A multirotor lands on two round skids, and each needs a soft foot on either side of its middle.

- The skid is a 10 mm tube. Its axis must stand 16 mm above the ground.
- A metal fitting at the skid's middle reaches 8 mm below that axis and must not strike the ground.
- Along the skid, the space from 10.5 to 181 mm from its middle is free.
- A hard landing puts about 55 N on each foot.
- The foot must stay in place on grass and gravel without tools or adhesive, and slide off when worn.
- The tube must not be drilled.

The need is 400 a year, plus spares.

A 16 mm axis height sets the outside diameter at 32 mm. That leaves 11 mm of foam under the tube, and the foot can squash by 8 mm before the metal fitting reaches the ground.

I use extruded foam tube, sawn to length. The bore is 8.5 mm on a 10 mm skid, so the stretched foam grips by friction. It needs no adhesive or hole, and a worn sleeve pulls off by hand.

At 110 mm long it fits easily in the 170 mm available and spreads the 55 N along the ground, so the foam is pressed lightly. Seven grooves, 3 mm wide and 1.5 mm deep, are turned into the outside at even spacing.

The part in CadQuery (millimetres):

```python
"""Foam sleeve."""

import cadquery as cq

SKID_D = 10
FOAM_D = 32
FOAM_L = 110
FOAM_GRIP = 1.5
FOAM_GROOVES, FOAM_GROOVE = 7, (3, 1.5)  # width, depth


def turned(points):
    """A turned piece from its half section (radius, height)."""
    return cq.Workplane("XZ").polyline(points).close().revolve(360, (0, 0), (0, 1))


FOAM_GROOVE_ZS = [FOAM_L * (k + 1) / (FOAM_GROOVES + 1) for k in range(FOAM_GROOVES)]

r, bore, (width, depth) = FOAM_D / 2, (SKID_D - FOAM_GRIP) / 2, FOAM_GROOVE
grooves = [
    point
    for z in FOAM_GROOVE_ZS
    for point in (
        (r, z - width / 2),
        (r - depth, z - width / 2),
        (r - depth, z + width / 2),
        (r, z + width / 2),
    )
]
sleeve = turned([(bore, 0), (r, 0), *grooves, (r, FOAM_L), (bore, FOAM_L)])

result = sleeve
```
